- Closes the rear of a 28 square stepper and houses its electronics. 1,000 a year.
- Datum: the stator's rear face on the axis; z rearwards, y up.
- Stator bore 16, to centre on. Four M2.5 tie screws on a 23 square pass through to a cover at z 20.
- Bearing 4 x 13 x 5 at z 0 to 5, outer ring 11 inside; 105 N rearwards.
- Winding ends: octagon 25.2 across flats, open 16.8 across in the middle, to z 3.6. A plug and socket, 8 x 2.2, joins them to the drive board at y 9.9.
- Two boards, 25.7 square, notched R2.35 round the ties, with R1.95 corners beside the notches: front face z 10.1, rear face z 17.1. M2 studs, 3 long, at (9.8, -1.5) and (-9.8, 1.5).
- Driver chip 4 x 4 at (0, -8), face at z 9.2, cooled through a 1 mm pad.
- Encoder magnet in its holder, 5.6 across, turns up to z 8.2.
- Connector 16.75 wide, y -10.7 to -13.9, from z 17.1.

Bearing seat and centring must agree closely, and the chip needs a heat path, so this is milled from 6061-T6. A 15.99 spigot, 1.3 high, and the 13 mm seat are cut in one set-up.

A web separates motor and boards. Its 11 mm hole leaves a shoulder 1.8 thick behind the bearing: 105 N over π x 13 x 1.8 is 1.4 MPa in shear. The encoder magnet turns in the same hole. A slot, 10 x 3.2, lets the plug through.

In front, an octagonal room 4.5 deep clears the windings. Behind, the walls are 1 mm, which gives the boards 0.15 of play. Posts of 2.2 radius carry the tie screws.

Two bosses rise to z 10.1 for the drive board, with M2 threads 3.2 deep. A pedestal at z 8.4 leaves 0.8 under the chip, which squeezes the pad by 0.2. The lower wall is notched 17.4 wide for the connector.

CAD program (CadQuery, mm):

```python
"""Drive housing. Rear cap of the motor and case of the drive in one; z = 0 lies on the stack."""

import math
import cadquery as cq

EDGE = 0.3  # chamfer on edges and lead-ins
CORNER = 0.5  # radius on the pedestal's corners
INSIDE_R = 2.1  # inside corners of milled pockets
M14, M2, M25, M3, M4, M15 = 1.4, 2, 2.5, 3, 4, 15
PITCH = {M14: 0.3, M2: 0.4, M25: 0.45, M3: 0.5, M4: 0.7, M15: 0.5}
CLEAR = {M2: 2.2, M25: 2.7, M3: 3.4}
TAP_ROOM = 2  # pitches drilled beyond a blind thread
B624 = (4, 13, 5, 6.9, 11)
FRAME = 28
FRAME_R = 2.5
TIES = 23
CAP_L = 6.5
STACK_L = 18
HOUSING_L = 20
SEAM = 0.2
NOTCH_W, NOTCH_TOP, NOTCH_R = 17.4, -10.4, 0.6
POLES = 8
COIL_ROOM = 12.9
HOUSING_ROOM = 4.5
SPIGOT_D, SPIGOT_H, HUB_D = 15.99, 1.3, 16.4  # the spigot centres on two sheets of the stack
WEB_BACK, WEB_HOLE, PLUG_SLOT = 6.8, 11, (10, 3.2)
WALL, POST_R = 1, 2.2
BOARD_T = 1
BOARD_SEAT = 10.1
BOARD_GAP = 5
BOSSES, BOSS_R, BOSS_THREAD = ((9.8, -1.5), (-9.8, 1.5)), 2.1, 3.2
DRIVER_AT = (0, -8)
CHIP_H = 0.9
PAD_T = 1
PAD_SQUEEZE = 0.2
PEDESTAL_W = 4.4
PLUG_Z = 9.9
STACK_END = CAP_L + STACK_L  # this and the next two: behind the motor's front face
DRIVE_BOARD = STACK_END + BOARD_SEAT
CONTROL_BOARD = DRIVE_BOARD + BOARD_T + BOARD_GAP
PEDESTAL_TOP = BOARD_SEAT - CHIP_H - PAD_T + PAD_SQUEEZE
PORT_SEAT = CONTROL_BOARD + BOARD_T - STACK_END


def octagon(apothem, radius, height):
    return (
        cq.Workplane()
        .polygon(POLES, 2 * apothem / math.cos(math.pi / POLES))
        .extrude(height)
        .rotate((0, 0, 0), (0, 0, 1), 180 / POLES)
        .edges("|Z")
        .fillet(radius)
    )


def board_room(floor, bosses=False, pedestal=False):
    """The drive's room between the four tie posts, from the floor up."""
    inside = FRAME / 2 - WALL
    base = cq.Workplane(origin=(0, 0, floor))
    posts = base.polarArray(TIES / math.sqrt(2), 45, 360, 4).circle(POST_R).extrude(HOUSING_L)
    room = base.rect(2 * inside, 2 * inside).extrude(HOUSING_L).cut(posts)
    for x, y in BOSSES if bosses else ():
        boss = (
            cq.Workplane(origin=(math.copysign(FRAME / 2, x), y, floor))
            .slot2D(FRAME - 2 * abs(x) + 2 * BOSS_R, 2 * BOSS_R)
            .extrude(HOUSING_L)
        )
        room = room.cut(boss)
    if pedestal:
        block = (
            cq.Workplane(origin=(DRIVER_AT[0], -FRAME / 2, floor))
            .rect(PEDESTAL_W, FRAME + 2 * DRIVER_AT[1] + PEDESTAL_W)
            .extrude(HOUSING_L)
            .edges("|Z")
            .fillet(CORNER)
        )
        room = room.cut(block)
    return (
        room.edges("|Z")
        .filter(lambda e: abs(max(abs(e.Center().x), abs(e.Center().y)) - inside) < 1e-4)
        .fillet(INSIDE_R)
    )


def port_notch():
    return (
        cq.Workplane(origin=(0, NOTCH_TOP - FRAME / 8, PORT_SEAT - EDGE))
        .rect(NOTCH_W, FRAME / 4)
        .extrude(HOUSING_L)
        .edges("|Z")
        .fillet(NOTCH_R)
    )


def plug_slot():
    return cq.Workplane(origin=(0, PLUG_Z, 0)).slot2D(*PLUG_SLOT).extrude(WEB_BACK)


def drilled(d, depth):
    """How deep the tap drill goes for a thread of that depth."""
    return depth + TAP_ROOM * PITCH[d]


housing = (
    cq.Workplane()
    .rect(FRAME, FRAME)
    .extrude(HOUSING_L)
    .edges("|Z")
    .fillet(FRAME_R)
    .faces("|Z")
    .edges()
    .chamfer(SEAM)
    .cut(octagon(COIL_ROOM, INSIDE_R, HOUSING_ROOM))
    .union(cq.Workplane().circle(HUB_D / 2).extrude(HOUSING_ROOM))
    .union(cq.Workplane().circle(SPIGOT_D / 2).extrude(-SPIGOT_H))
    .cut(cq.Workplane(origin=(0, 0, -SPIGOT_H)).circle(B624[1] / 2).extrude(SPIGOT_H + B624[2]))
    .faces("<Z")
    .edges()
    .chamfer(EDGE)
)

housing = (
    housing.cut(board_room(BOARD_SEAT))
    .cut(board_room(PEDESTAL_TOP, bosses=True))
    .cut(board_room(WEB_BACK, bosses=True, pedestal=True))
    .cut(plug_slot())
    .cut(port_notch())
)

housing = (
    housing.copyWorkplane(cq.Workplane(origin=(0, 0, HOUSING_L)))
    .hole(WEB_HOLE)
    .rarray(TIES, TIES, 2, 2)
    .hole(CLEAR[M25])
)

housing = (
    housing.copyWorkplane(cq.Workplane(origin=(0, 0, BOARD_SEAT)))
    .pushPoints(BOSSES)
    .hole(M2, BOSS_THREAD)
    .pushPoints(BOSSES)
    .hole(M2 - PITCH[M2], drilled(M2, BOSS_THREAD))
)

result = housing
```
